- Joins two torch lifters to a beam's guides. Datum: midline between the torches, and the lower guide's line; mm.
- Four guide blocks behind, at x = ±140 on guides at z = 0 and 205, each with M6 threads 50 x 40 apart.
- Two lifters in front, at x = ±107.5. Their flat backs take M6 screws 62 either side, at z = -200 and 381. Their covers are 204 wide, from z = -225, with M4 screws 94 either side at z = -200, -10, 170 and 370. Lids end at z = 398.
- Cables pass each lifter at z = 345, on its axis and 60 to the right.
- A bracket behind has M8 threads at z = 312, x = -177.5, -57.5, 62.5 and 182.5.
- A small ignition unit hangs on the left edge by two M4 screws, at z = 191 and 259.
- The side edges, at x = ±210, trip two limit switches on the beam. Their rollers meet the edges at z = 43 and swing down to 15.
- A jammed torch pushes or pulls with 2,200 N, up to 272 in front.
- Spatter. 120 a year.

Guide blocks and bracket lie behind and the lifters in front, so the part is a plate. Laser cutting gives the outline and the cable holes, and a jig guides the drilling, countersinking and tapping of the rest, which are too narrow for the laser in 12 mm.

The two covers need 419 mm side by side, so it is 420 mm wide. It is 623 mm high, from the covers' lower edge to the lids' top. In 12 mm aluminium 6061-T6 it weighs about 8.5 kg. Steel would weigh 25 kg, all of it accelerated with the torches.

The jam makes 598 N m, or 1.03 kN at the lifter's screws, 581 mm apart. The plate's lower end hangs below the guides, and half its width sees about 42 MPa at the lower block screws.

The lifters' backs lie flat on the screws for the blocks and the bracket, so those holes are countersunk from the front. The lifters and covers screw into threads in the plate. Cable holes are 25 mm, and two M4 threads in the left edge hold the ignition unit.

The part in build123d (millimetres):

```python
"""Carriage plate. Its front lies on z = 0, and y points up. The brief's datum lies at x = 127.5, y = 860."""

from build123d import *

CLEAR = {3: 3.4, 4: 4.5, 5: 5.5, 6: 6.6, 8: 9, 10: 11, 12: 13.5, 16: 17.5}  # ISO 273 medium
SUNK = 2.24  # countersink across, in screw diameters
MODULE = 2
PINION_TEETH = 20
PINION_R = MODULE * PINION_TEETH / 2
RACK_BACK = 23
BAR_STOCK = 0.5
SWING_FLOAT = 0.2
BEAM_Y = (15 - BAR_STOCK, 420)
GUIDE_Z = (860, 1065)
GUIDE_BLOCK_HOLES = (50, 40)
CARRIAGE_X, CARRIAGE_W, CARRIAGE_T, CARRIAGE_Z, BLOCK_SPREAD = 127.5, 420, 12, (635, 1258), 280
CARRIAGE_LEFT = CARRIAGE_X - CARRIAGE_W / 2
CROSS_DRIVE = (25, BEAM_Y[0] + RACK_BACK + PINION_R, 1162)
BRIDGE_T = 20
BRIDGE_SCREWS = (-50, 70, 190, 310)
BRIDGE_Z = CROSS_DRIVE[2] + SWING_FLOAT
SPARK_UNIT = (36, 50, 52)
SPARK_Z = 1085
LIFTER_X = {"flame": 20, "plasma": 235}
LIFTER_W = 172
LIFTER_FLANGE = 16
LIFTER_COVER_SCREWS = (660, 850, 1030, 1230)
BACK_SCREWS = [(x, z) for x in (-62, 62) for z in (660, 1241)]
LIFTER_PORTS, LIFTER_PORT_D = [(0, 1205), (60, 1205)], 25
LUG = 9
X = Vector(1, 0, 0)
Z = Vector(0, 0, 1)
CUT = Mode.SUBTRACT
LOW = (Align.CENTER, Align.CENTER, Align.MIN)


def at(point, z=Z, x=None):
    """A place: its origin, and where its z and x axes point."""
    return Location(Plane(tuple(point), x_dir=x, z_dir=z))


def corners(w, h, u=0, v=0):
    return [(u + a * w / 2, v + b * h / 2) for a in (-1, 1) for b in (-1, 1)]


def level(points, z):
    return [(u, v, z) for u, v in points]


def bosses(d, length, way, *points, mode=Mode.ADD):
    with Locations(*[at(p, way) for p in points]):
        Cylinder(d / 2, length, align=LOW, mode=mode)


def holes(d, depth, way, *points):
    bosses(d, depth, way, *points, mode=CUT)


def sunk_holes(screw, depth, way, *points):
    """Clearance holes with the countersink of ISO 10642."""
    with Locations(*[at(p, -way) for p in points]):
        CounterSinkHole(CLEAR[screw] / 2, SUNK * screw / 2, depth, 90)


def pierce(d, *points):
    """Round holes in the open sketch."""
    with Locations(*points):
        Circle(d / 2, mode=CUT)


BLOCKS_AT = [(CARRIAGE_X + s * BLOCK_SPREAD / 2, z) for s in (-1, 1) for z in GUIDE_Z]
BLOCK_SCREWS = [p for x, z in BLOCKS_AT for p in corners(*GUIDE_BLOCK_HOLES, x, z)]
COVER_SCREWS = [(s * (LIFTER_W + LIFTER_FLANGE) / 2, z) for s in (-1, 1) for z in LIFTER_COVER_SCREWS]


def lugs(size, u=0, v=0):
    """The two fixing screws of a boxed unit."""
    return [(u, v + s * (size[1] / 2 + LUG)) for s in (-1, 1)]


with BuildPart() as plate:
    with BuildSketch():
        with Locations((CARRIAGE_X, sum(CARRIAGE_Z) / 2)):
            RectangleRounded(CARRIAGE_W, CARRIAGE_Z[1] - CARRIAGE_Z[0], 3)
        for x in LIFTER_X.values():
            pierce(6, *[(x + u, v) for u, v in BACK_SCREWS])
            pierce(4, *[(x + u, v) for u, v in COVER_SCREWS])
            pierce(LIFTER_PORT_D, *[(x + u, v) for u, v in LIFTER_PORTS])
    extrude(amount=-CARRIAGE_T)
    sunk_holes(6, CARRIAGE_T, -Z, *level(BLOCK_SCREWS, 0))
    sunk_holes(8, CARRIAGE_T, -Z, *[(x, BRIDGE_Z + BRIDGE_T / 2, 0) for x in BRIDGE_SCREWS])
    holes(4, 12, X, *level(lugs(SPARK_UNIT, CARRIAGE_LEFT, SPARK_Z), -CARRIAGE_T / 2))

result = plate.part
```
